- Leads six servo wires from outside a turning ring to its middle, where they turn upward, and protects them from its edges.
- Datum: the ring's axis and underside.
- The ring is aluminium, 26 mm across and 4.5 mm high. A slot 5.9 mm wide runs from its rim to the centre, with a round pocket of 7.4 mm centred 9.3 mm out. A disc slides on the ring's top.
- The wires are 1.3 mm thick and lie in two layers of three, 4.0 x 2.65 mm in all. They are already in the slot when this part goes in.
- Keep 6.5 mm round the axis free for their upward bend.
- A cable tie, 1.8 mm wide, must hold them to this part outside the ring.
- The ring turns ±45°, so the wires outside swing both ways.
- Beyond 18 mm from the axis, a plate lies 4.0 mm up.
- Ten a year.

Since the wires are laid first, the guide is a hood, open below, that goes over them. Its channel is 4.1 x 3 mm, with 0.8 mm walls and roof. At 3.8 mm high it stays 0.7 mm under the sliding disc.

A round boss of 7.2 mm drops into the ring's pocket, so a pull on the wires cannot draw the guide out. Only glue in the pocket keeps it from rising against the disc. The body runs from 7 mm to 16.5 mm from the axis, and its outer end stands clear of the ring for the tie. A notch, 2 mm wide and 1 mm high, lets the tie pass under the wires and press them against the roof.

At the mouth both walls curve outward through 60° at 3.3 mm radius, so the wires bend round a surface and not over a corner as the ring turns. The roof's inner edges are rounded to 0.5 mm.

Thin walls and a flared mouth suit sintered PA12, which needs no supports.

CAD program (OpenSCAD, mm):

```openscad
/* Lead guide. A nylon hood over the six wires. It keeps them off the slot's walls and the sliding disc, and its flared mouth gives their loop a radius.
The tie lies in the notch, and presses the wires against the roof. */

$fn = 96;

// the guide's channel, and its two ends from the ring's axis
DUCT_W = 4.1;
DUCT_H = 3;
DUCT_WALL = 0.8;
DUCT_X = [7, 16.5];
DUCT_PLAY = 0.2;
DUCT_KEY_D = 7.2;
DUCT_KEY_X = 9.3;
DUCT_EDGE = 0.5;
FLARE_R = 3.3;
FLARE_TURN = 60;
TIE_W = 1.8;
TIE_NOTCH = 1;
GUIDE_TIE_X = 15;

start = DUCT_X[0];
end = DUCT_X[1];
eps = 0.01;

// The hood's block, with its upper long edges rounded.
module hood() {
    w = DUCT_W + 2 * DUCT_WALL;
    h = DUCT_H + DUCT_WALL;
    translate([start, 0, 0])
        rotate([90, 0, 90])
            linear_extrude(end - start)
                hull() {
                    translate([-w / 2, 0])
                        square([w, h - DUCT_EDGE]);
                    for (s = [-1, 1])
                        translate([s * (w / 2 - DUCT_EDGE), h - DUCT_EDGE])
                            circle(DUCT_EDGE);
                }
}

// The round key, cut flat at the guide's start.
module key() {
    linear_extrude(DUCT_H + DUCT_WALL)
        intersection() {
            translate([DUCT_KEY_X, 0])
                circle(d = DUCT_KEY_D);
            translate([start, -DUCT_KEY_D])
                square(2 * DUCT_KEY_D);
        }
}

// The wires' channel; the roof is rounded at both ends.
module channel() {
    z = DUCT_H + DUCT_EDGE;
    rotate([90, 0, 0])
        linear_extrude(DUCT_W, center = true)
            polygon(concat(
                [[start - eps, -eps], [end + eps, -eps], [end + eps, z]],
                [for (i = [0:24]) let (a = i * 90 / 24)
                    [end - DUCT_EDGE + DUCT_EDGE * cos(a), z - DUCT_EDGE * sin(a)]],
                [for (i = [0:24]) let (a = i * 90 / 24)
                    [start + DUCT_EDGE - DUCT_EDGE * sin(a), z - DUCT_EDGE * cos(a)]],
                [[start - eps, z]]
            ));
}

// One side of the mouth, curving outwards from the wall's end.
module flare() {
    steps = 24;
    r = FLARE_R - DUCT_WALL;
    y = DUCT_W / 2 + FLARE_R;
    linear_extrude(DUCT_H)
        polygon(concat(
            [[end - eps, DUCT_W / 2]],
            [for (i = [0:steps]) let (a = i * FLARE_TURN / steps)
                [end + FLARE_R * sin(a), y - FLARE_R * cos(a)]],
            [for (i = [steps:-1:0]) let (a = i * FLARE_TURN / steps)
                [end + r * sin(a), y - r * cos(a)]],
            [[end - eps, DUCT_W / 2 + DUCT_WALL]]
        ));
}

module guide() {
    difference() {
        union() {
            difference() {
                union() {
                    hood();
                    key();
                }
                channel();
            }
            flare();
            mirror([0, 1, 0]) flare();
        }
        translate([GUIDE_TIE_X - (TIE_W + DUCT_PLAY) / 2, -DUCT_KEY_D / 2, -eps])
            cube([TIE_W + DUCT_PLAY, DUCT_KEY_D, TIE_NOTCH + eps]);
    }
}

guide();
```
